The ball roller of our soccer robot needs its driven gear, six a year. The roller turns at half the motor's speed, up to 10,000 rpm, with 0.022 N m at most.

The motor's pinion has 19 teeth. Between them runs a 25-tooth idler, module 0.4, 20° pressure angle, 12.6 mm from the roller's axis. Take the outward face of the roller's bearing as zero: the idler's teeth run from 1.5 to 5 mm. The shaft is 5 mm h6 and its seat ends at 5 mm. The bearing's inner ring is 6.6 mm across, and its outer ring stands still right beside it.

The gear turns in a pocket 16.8 mm across, from 1 to 6 mm. Between bearing and pocket is a wall with an 8 mm hole. There's no room for a screw on the shaft.

Half speed from 19 teeth asks for 38, and that also fits the 12.6 mm centres: 0.4 × (38 + 25) / 2. The tips come to 16 mm, leaving 0.4 mm all round in the pocket.

The load is light: 0.022 N m at a 7.6 mm pitch radius is 2.9 N on the teeth. Free-cutting brass is enough; it is turned, then hobbed over a 3.5 mm face.

With no room for a screw, the gear is pressed on. A 4.97 mm H7 bore on the h6 shaft gives 0.01 to 0.03 mm of interference. A 1.5 mm hub lengthens the grip to 4.7 mm, beyond a 0.3 mm lead-in, and sets the position: it is pushed on until it meets the bearing. The hub is 6.4 mm across, so it touches only the inner ring and passes through the wall's hole.

CAD program (CadQuery, mm):

```python
"""Dribbler gear. It is pressed on until its hub meets the bearing's inner ring.

z points outward from the inner face of the teeth, which lies 1.5 mm beyond the bearing's outward face.
SMALL_W (the bearing's width) and SPUR_Z count from the bearing's inward face.
"""

import math
import cadquery as cq

LEAD_IN = 0.3
JOURNAL_D = 5
SMALL_W = 4
SPUR_Z = 5.5
SPUR_W = 3.5
SPUR_MODULE = 0.4
SPUR_TEETH = 38
SPUR_BACKLASH = 0.04
SPUR_HUB_D = 6.4


def gear_outline(m, teeth, shift, backlash):
    """Involute teeth of 20 degrees, the first on +x."""
    angle = math.radians(20)
    pitch_r = m * teeth / 2
    base_r, tip_r, root_r = pitch_r * math.cos(angle), pitch_r + m * (1 + shift), pitch_r - m * (1.25 - shift)
    involute = lambda r: math.tan(math.acos(base_r / r)) - math.acos(base_r / r) if r > base_r else 0
    half = lambda r: (m * (math.pi / 2 + 2 * shift * math.tan(angle)) - backlash) / (2 * pitch_r) + involute(pitch_r) - involute(r)
    point = lambda r, a: (r * math.cos(a), r * math.sin(a))
    radii, step = (root_r, (root_r + tip_r) / 2, tip_r), 2 * math.pi / teeth
    outline = cq.Workplane("XY")
    for k in range(teeth):
        rising, falling = ([point(r, k * step + side * half(r)) for r in radii] for side in (-1, 1))
        outline = outline.lineTo(*rising[0]) if k else outline.moveTo(*rising[0])
        outline = outline.threePointArc(rising[1], rising[2]).lineTo(*falling[2]).threePointArc(falling[1], falling[0])
    return outline.close()


SPUR_BORE = JOURNAL_D - 0.03  # an H7 bore, pressed on the shaft's h6 seat

result = (
    gear_outline(SPUR_MODULE, SPUR_TEETH, 0, SPUR_BACKLASH)
    .extrude(SPUR_W)
    .faces("<Z").workplane()
    .circle(SPUR_HUB_D / 2)
    .extrude(SPUR_Z - SMALL_W)
    .faces("<Z").workplane()
    .cskHole(SPUR_BORE, SPUR_BORE + 2 * LEAD_IN, 90)
)
```
